The forearm of an underwater arm joins elbow, elbow cylinder and wrist, and 12 are made a year. From the elbow's axis (x ahead, z up) it holds a pressed-in 40 mm hub at the origin and, at x 68, z −53, a 30 mm pin on which a rod eye, 30 mm wide over its bushes and 24 mm in radius, pulls from below with 14.8 kN; the wrist's flat rear face is square to an axis through x 217, z 24 that dips 54°, and is held by four M8 screws, 14 and 42 mm below that axis and 14 mm to each side, that reach 16 mm in. The claw, 540 mm from the forearm's middle, can be pushed sideways with 1.8 kN; the upper arm's plates stand 162 mm apart, and a 32 mm zinc disc must protect the part in the sea.

A dipping wrist face, a fork and a hub bore have to keep their places to each other, so I mill the forearm in one piece from 6061-T6 plate. A weldment would need machining afterwards anyway.

It is 54.4 mm thick: a 30.4 mm slot for the rod eye between two 12 mm cheeks. Each cheek takes 7.4 kN on 30 × 12 mm, or 21 MPa. The slot's roof is 26 mm above the pin and clears the eye by 2 mm.

Above the slot a solid back, 65 mm high, runs from hub to wrist. The claw lies 406 mm ahead of the back's middle and 361 mm below it, so a side push of 1.8 kN bends the back with 730 N m and twists it with 650 N m. In a section 65 × 44.4 mm that is 34 MPa of bending and 22 MPa of shear, or about 51 MPa together.

That 44.4 mm remains between two pockets, each 5 mm deep. The starboard one seats the zinc disc on an M6 thread. The wrist's M8 threads are 20 mm deep, so the screws don't bottom.

The model, in build123d:

```python
"""Forearm. x runs ahead, y up and z to starboard; the elbow's axis lies at x 410, y 785."""

import math
from build123d import *

Z = Vector(0, 0, 1)
UP = (Align.CENTER, Align.CENTER, Align.MIN)
CUT = Mode.SUBTRACT
SIDES = (1, -1)
PORT, BIG_PORT = 11.11, 14.29  # 7/16-20 and 9/16-18 UNF (SAE J1926), which this part doesn't have
POWER_PORT = 31.75  # 1 1/4-12 UNF, which it doesn't have either
PITCH = {3: 0.5, 4: 0.7, 5: 0.8, 6: 1, 8: 1.25, 10: 1.5, 12: 1.75, 16: 2, PORT: 1.27, BIG_PORT: 1.411, POWER_PORT: 2.117}
CORE = {3: 2.5, 4: 3.3, 5: 4.2, 6: 5, 8: 6.8, 10: 8.5, 12: 10.2, 16: 14, PORT: 9.9, BIG_PORT: 12.9, POWER_PORT: 29.5}
play = 0.2  # end play of a pivot, each side
elbow_at = (410, 785)
elbow_rod = (478, 732)
plate_t = 12
flange_t = 2
ram_pin_d = 30
eye_t = 26
eye_half = eye_t / 2 + flange_t + play
fork_half = eye_half + plate_t
hub_d, hub_r, fork_roof = 40, 32, 758
wrist_at, wrist_dip = (627, 809), 54
forearm_screws = [(b, n) for b in (-14, -42) for n in (-14, 14)]
forearm_disc = (478, 789)
forearm_pocket, forearm_pocket_at = (88, 36, 5), (498, 789)


def polar(r, angle):
    return r * math.cos(math.radians(angle)), r * math.sin(math.radians(angle))


def at(origin, z=Z, x=None):
    return Location(Plane(Vector(origin), x_dir=x, z_dir=z))


def drill(points, along, d, depth, pointed=False):
    with Locations(*[at(p, along) for p in points]):
        Cylinder(d / 2, depth, align=UP, mode=CUT)
        if pointed:
            with Locations((0, 0, depth)):
                Cone(d / 2, 0, 0.3 * d, align=UP, mode=CUT)


def tap(points, along, size, depth, drilled=None, pointed=False):
    """A blind thread, at its major diameter, with the tap drill's hole beyond it."""
    drill(points, along, size, depth)
    drill(points, along, CORE[size], drilled or depth + math.ceil(2 * PITCH[size]), pointed)


def holes(points, d):
    """Round holes in the current sketch."""
    with Locations(*points):
        Circle(d / 2, mode=CUT)


wrist_a, wrist_b = Vector(*polar(1, -wrist_dip)), Vector(*polar(1, 90 - wrist_dip))  # along the wrist and across it
wrist_face = [Vector(wrist_at) + wrist_b * b for b in (-76, 2)]

(eu, ez), (ru, rz) = elbow_at, elbow_rod
with BuildPart() as forearm:
    with BuildSketch() as side:
        corners = [(eu - hub_r, ez + hub_r), (eu - hub_r, ez - hub_r), (ru - 34, ez - hub_r), (ru - 22, rz - 30), (ru + 22, rz - 22), (ru + 30, rz - 2),
                   tuple(wrist_face[0])[:2], tuple(wrist_face[1])[:2], (600, 828)]
        Polygon(*corners[::-1], align=None)
        for picked, r in (((0, 1), hub_r - 2), ((3, 4), 18), ((2, 5), 12), ((8,), 10)):
            fillet([side.vertices().sort_by_distance((*corners[k], 0))[0] for k in picked], r)
        holes([elbow_at], hub_d)
        holes([elbow_rod], ram_pin_d)
    extrude(amount=fork_half, both=True)
    with Locations((ru, fork_roof, 0)):
        Box(300, 100, 2 * eye_half, align=(Align.CENTER, Align.MAX, Align.CENTER), mode=CUT)
    for s in SIDES:
        with BuildSketch(Plane.XY.offset(s * fork_half)):
            with Locations(forearm_pocket_at):
                RectangleRounded(*forearm_pocket[:2], 7)
        extrude(amount=-s * forearm_pocket[2], mode=CUT)
    tap([(*forearm_disc, fork_half - forearm_pocket[2])], -Z, 6, 10)
    tap([Vector(wrist_at) + wrist_b * b + Z * n for b, n in forearm_screws], -wrist_a, 8, 20)

result = forearm.part
```
